A plotter's controller board sits in a pocket of an upright foot, and needs a guard that also cools it.

Positions run along the board from its heel end, and up from its lower edge. Depths are from its component face.

- Board: 130 mm long, 53 mm high at the heel, its top edge sloping down toward the toe at 4 in 15. The foot's face is 1.4 mm out. The table is 3.5 mm below the lower edge.
- M3 screws pass through the board at (4, 48) and (98, 23.3) into the foot.
- Parts stand up to 15.1 mm high. Three drivers, 10 mm high with their heat sinks, lie along the lower edge from 9 to 72 mm, and lose 2 W each. The heat sinks start 4.35 mm up.
- Fan: 30 x 30 x 7 mm, holes on a 24 mm square, 1.4 l/s free flow.
- A 7.2 mm cable bundle leaves at the heel, 10 mm up. A USB plug of 10.6 x 8.5 mm enters at the toe, 9.6 mm up.
- An arm passes 66 mm above the table. 25 a year.

The drivers' 6 W would collect in a closed box. At free flow the fan's air warms by 6 / (0.0014 x 1200) = 3.6 K, so the cover's main job is to lead air past the heat sinks.

The floor ends 0.7 mm above the table, where vents would choke. The lower front therefore leans at 45 degrees, and eleven slots of 2.5 mm open through it under the drivers. Air leaves through a 27 mm grille behind the fan.

I print it in PETG, which stands warmth better than PLA, lying on its front with the walls up. Walls are 1.8 mm, and 17.6 mm is free over the board from 11 mm up. Below that the leaning wall comes closer, to 6.7 mm at the lower edge, and the heat sinks clear it by only 0.7 mm. Two posts land on the board, so the same long screws hold both.

The loom's gate is 11 x 14 mm. The USB gate is 13 x 9.5 mm with small R1.5 corners, so that a square-cornered plug passes.

CAD program (CadQuery, mm):

```python
"""Board cover. Air enters under the drivers and leaves through the fan's grille. The loom leaves at the heel, and the USB lead at the toe.

The origin lies on the table in the foot's face, 26.5 mm beyond the board's heel end; x runs toward the heel, y out of the foot and z upward."""

import math
import cadquery as cq

M3_CLEAR = 3.4
FOOT_H = 60
FOOT_L = 80
LONG_FOOT_L, TOE_H, TAPER_FROM = 220, 20, 70
TAPER = (FOOT_H - TOE_H) / (LONG_FOOT_L - TAPER_FROM)
BOARD_X, BOARD_Z, BOARD_L, BOARD_W, BOARD_T, BOARD_BOSS, BOARD_BOSS_D = -26.5, 3.5, 130, 53, 1.6, 3, 7.5
COVER_HOLES = [(4, 48), (98, 23.3)]
BOARD_REST = (126, 9.6)
POCKET, POCKET_PLAY, COVER_D, COVER_WALL, COVER_SKIRT = 6, 1, 18, 1.8, 5
VENTS, VENT_U, VENT_PITCH, VENT_W, VENT_Y0, VENT_Y1 = 11, 12, 6, 2.5, 4, 11
USB_W, USB_H, USB_R = 13, 9.5, 1.5  # passes the largest grip of a USB 2.0 Mini-B plug, 10.6 x 8.5
LOOM_GATE_W, LOOM_GATE_H, LOOM_GATE_R = 11, 14, 4.5
FAN_W = 30
FAN_HOLES = 24
FAN_HUB = 15
FAN_U, FAN_V, GRILLE_D, GRILLE_BAR, FAN_LEAD_V, FAN_LEAD_BEND = 22.5, 32.5, 27, 2, 5.5, 5.5
FAN_SCREWS = [(s * FAN_HOLES / 2, -s * FAN_HOLES / 2) for s in (-1, 1)]
CLIP_REACH = 9
FOOT_CLIP = (6, 4.6)
BACK = (0, 1, 0)
LEFT = (-1, 0, 0)


def elevation(y):
    """Workplane in x and z; it extrudes toward -y."""
    return cq.Workplane("XZ", origin=(0, y, 0))


def profile(x):
    """Workplane in y and z; it extrudes toward +x."""
    return cq.Workplane("YZ", origin=(x, 0, 0))


FAN_AT = cq.Plane(origin=(BOARD_X - FAN_U, COVER_D, BOARD_Z + FAN_V), xDir=LEFT, normal=BACK)


def board_outline(grow=0):
    """The board's corners in u and v, moved out by grow. Its top edge follows the foot's taper."""
    knee, end, top = BOARD_X - FOOT_L / 2 + TAPER_FROM, BOARD_L + grow, BOARD_W + grow
    return [(-grow, -grow), (end, -grow), (end, top - (end - knee) * TAPER), (knee, top), (-grow, top)]


def on_foot(points):
    """Points of the board in the foot's x and z."""
    return [(BOARD_X - u, BOARD_Z + v) for u, v in points]


def cover_body(inset):
    """The cover's outside, or with its wall as the inset the room within. Its lower front leans at 45 degrees."""
    grow = POCKET_PLAY + COVER_WALL
    floor, skirt = BOARD_Z - grow, COVER_SKIRT - inset * math.sqrt(2)
    body = (
        elevation(COVER_D - inset)
        .polyline(on_foot(board_outline(grow - inset)))
        .close()
        .extrude(COVER_D - inset)
    )
    front = (
        profile(0)
        .polyline([(skirt, floor), (COVER_D, floor), (COVER_D, floor + COVER_D - skirt)])
        .close()
        .extrude(-LONG_FOOT_L)
    )
    return body.cut(front)


outside, room = cover_body(0), cover_body(COVER_WALL)
gates = [(BOARD_X + POCKET_PLAY, FOOT_CLIP[1] + CLIP_REACH, LOOM_GATE_W, LOOM_GATE_H, LOOM_GATE_R),
         (BOARD_X - BOARD_L - POCKET_PLAY - COVER_WALL, BOARD_Z + BOARD_REST[1], USB_W, USB_H, USB_R)]

bosses = (
    elevation(COVER_D)
    .pushPoints(on_foot(COVER_HOLES))
    .circle(BOARD_BOSS_D / 2)
    .extrude(COVER_D + POCKET - BOARD_BOSS - BOARD_T)
)
bores = (
    elevation(COVER_D)
    .pushPoints(on_foot(COVER_HOLES))
    .circle(M3_CLEAR / 2)
    .extrude(COVER_D + POCKET)
)
vents = (
    cq.Workplane("XY")
    .pushPoints([(BOARD_X - VENT_U - k * VENT_PITCH, (VENT_Y0 + VENT_Y1) / 2) for k in range(VENTS)])
    .rect(VENT_W, VENT_Y1 - VENT_Y0)
    .extrude(COVER_D)
)
part = outside.cut(room).union(bosses).cut(bores).cut(vents)

grille = cq.Workplane(FAN_AT).circle(GRILLE_D / 2).circle(FAN_HUB / 2).extrude(-COVER_WALL)
for angle in (45, 135):
    bar = (
        cq.Workplane(FAN_AT)
        .transformed(rotate=(0, 0, angle))
        .rect(FAN_W, GRILLE_BAR)
        .extrude(-COVER_WALL)
    )
    grille = grille.cut(bar)
# for the fan's lead, whose plug passes the grille
lead = (
    cq.Workplane(FAN_AT)
    .pushPoints([(FAN_W / 2, FAN_LEAD_V)])
    .slot2D(2 * FAN_LEAD_BEND + VENT_W, VENT_W)
    .extrude(-COVER_WALL)
)
screws = cq.Workplane(FAN_AT).pushPoints(FAN_SCREWS).circle(M3_CLEAR / 2).extrude(-COVER_WALL)
part = part.cut(grille).cut(lead).cut(screws)

for x, z, wide, high, corner in gates:
    gate = (
        profile(x)
        .pushPoints([(0, z)])
        .rect(2 * high, wide)
        .extrude(COVER_WALL)
        .edges("|X")
        .fillet(corner)
    )
    part = part.cut(gate)

result = part
```
